- Closes the lower end of a knee damper and hangs it on its pivot pin.
- Datum: the pivot pin's axis, z up along the damper.
- Pivot: a 10 mm pin in two lined bushes, each 12 mm outside and 10 mm long. The supports are 24.4 mm apart. The damper swings about 10° on it.
- Cylinder: its end face is at z = 12 and 30 mm across. Its bore is 25 mm up to z = 22, then narrows over a ramp, 20° to the axis, to 24 mm from z = 23.4. A 5 mm hardened pin crosses it at z = 18, parallel to the pivot.
- A spring stands on this part at z = 28. O-ring 21.5 x 1.5.
- Oil at up to 150 bar pushes down with 6.8 kN. When the leg swings straight, the cylinder pulls up with about 1 kN.
- Other parts begin 12 mm under the pivot.
- 4,000 a year.

The large force is a push: the oil presses straight down through the cap onto the pivot pin. The cross pin sees only the 1 kN pull, 25 MPa in double shear, so no thread is needed. A pin also sets the eye parallel to the knee, which a thread would leave to chance.

The cap is turned from 7075, and the eye is then milled to a block 24 mm wide and 17 mm deep. Eye and pin hole are reamed in one set-up, so they are parallel.

On the bushes, 6.8 kN over 10 x 20 mm is 34 MPa. Under the pivot the eye has only 2.5 mm of wall, enough for the pull, and it ends 8.5 mm below the axis.

A 30 mm flange seats on the cylinder's end. Above it the cap steps from 24.9 to 23.9 mm, so the O-ring enters through the wider bore. Its groove is 1.2 mm deep in the fitted bore and squeezes the cord by 20%.

CAD program (build123d, mm):

```python
"""End cap."""

import math
from build123d import *

BORE = 24
BARREL_Z = 12
BARREL_D = 30
CHAMBER_FLOOR, CAP_BORE, CAP_STEP, CAP_PIN, CAP_PIN_Z = 28, 25, 22, (5, 30), 18  # a cross pin holds and clocks the end cap
CAP_EYE_HALF, CAP_EYE_R = 12, 8.5


def rounded(points, closed=True):
    """A wire through corners (x, y) or (x, y, radius)."""
    spots, runs = [Vector(*p[:2]) for p in points], []
    for k, (p, at) in enumerate(zip(points, spots)):
        if len(p) < 3 or not p[2]:
            runs.append((at,))
            continue
        a, b = (spots[k - 1] - at).normalized(), (spots[(k + 1) % len(spots)] - at).normalized()
        half = math.radians(a.get_angle(b)) / 2
        runs.append((at + a * (p[2] / math.tan(half)), at + (a + b).normalized() * (p[2] / math.sin(half) - p[2]), at + b * (p[2] / math.tan(half))))
    edges = []
    for k, run in enumerate(runs):
        if len(run) == 3:
            edges.append(Edge.make_three_point_arc(*run))
        onward = runs[(k + 1) % len(runs)][0]
        if (closed or k < len(runs) - 1) and (onward - run[-1]).length > 1e-6:
            edges.append(Edge.make_line(run[-1], onward))
    return Wire(edges)


def groove(r, root, z0, z1):
    """The four corners of a groove in a turned profile."""
    return [(r, z0), (root, z0), (root, z1), (r, z1)]


def lathe_part(profile):
    with BuildPart() as part:
        with BuildSketch(Plane.XZ):
            add(Face(rounded(profile)))
        revolve(axis=Axis.Z)
    return part.part


r, pilot, plug, seat, top = BARREL_D / 2, CAP_BORE / 2 - 0.04, BORE / 2 - 0.04, BARREL_Z, CHAMBER_FLOOR
with BuildPart() as part:
    add(lathe_part([(0, seat - 3), (r, seat - 3), (r, seat), (pilot, seat), (pilot, CAP_STEP - 0.5), (plug, CAP_STEP), *groove(plug, 10.8, top - 3.5, top - 1.5),
                    (plug, top - 0.4), (plug - 0.4, top), (0, top)]))
    with BuildSketch(Plane.XY.offset(-CAP_EYE_R)):
        RectangleRounded(2 * CAP_EYE_HALF, 2 * CAP_EYE_R, 1)
    extrude(amount=CAP_EYE_R + seat - 3)
    for z, d in ((0, 12), (CAP_PIN_Z, CAP_PIN[0] - 0.02)):
        with Locations((0, 0, z)):
            Cylinder(d / 2, 40, rotation=(0, 90, 0), mode=Mode.SUBTRACT)

result = part.part
```
